On our belt grinder the operator centres the belt by tilting one wheel. This block carries that wheel's axle and does the tilting. Take the hinge axis as datum; it runs fore and aft.

The hinge is a bolt with an 11.94 mm shank through two cheeks 51 mm apart. The axle's 38 mm flat end seats on the block's right face, centred 24 mm below the hinge, and is held by an M12 cap screw from the left. A hand knob's M10 stud pushes on the left face 46 mm below the hinge. Fixed plates stand 18.4 mm to the left and 22 mm to the right of the hinge, and another lies 59 mm below it. The left plate has a 20 mm hole in line with the axle's screw, to let it in. The wheel must tilt at least 3° each way.

The belt loads the wheel with 290 N, of which 230 N acts downward 103 mm right of the hinge. Quantity: 300 a year.

The downward load makes 230 N × 103 mm = 24 Nm about the hinge, so the knob pushes back with about 515 N at 46 mm. A solid block takes that easily. It is sawn from 30 x 50 mm S235 bar, then milled, drilled and reamed.

At 50 mm wide it has 1 mm of play between the cheeks. It is 30 mm thick and centred on the hinge, which leaves 3.4 mm to the left plate and 7 mm to the right one. Its lower end, 55 mm down, can therefore swing 3.5° one way and about 7° the other.

The hinge hole is reamed to 12 H7, since slack there would let the wheel wander. The axle's screw sits in a 20 mm counterbore 13 mm deep, so its 12 mm head stays below the face. That leaves 17 mm of steel under the head and 8 mm between counterbore and hinge hole.

The model, in CadQuery:

```python
"""Tracking block."""

import cadquery as cq

TRACKER_Z = 478
HINGE_Z = 502
BLOCK_T, BLOCK_W, BLOCK_UP, BLOCK_DOWN = 30, 50, 15, 55
HEAD_BORE, HEAD_DEPTH = 20, 13  # the axle's screw goes in through the hole in the left plate

FRONT = cq.Workplane("XZ", origin=(0, -BLOCK_W / 2, 0))
LEFT = cq.Workplane("ZY", origin=(-BLOCK_T / 2, 0, TRACKER_Z - HINGE_Z))

block = (
    cq.Workplane("XY", origin=(0, 0, -BLOCK_DOWN))
    .box(BLOCK_T, BLOCK_W, BLOCK_UP + BLOCK_DOWN, centered=(True, True, False))
    .copyWorkplane(FRONT)
    .hole(12)  # hinge, H7
    .copyWorkplane(LEFT)
    .cboreHole(13, HEAD_BORE, HEAD_DEPTH)
)

result = block
```
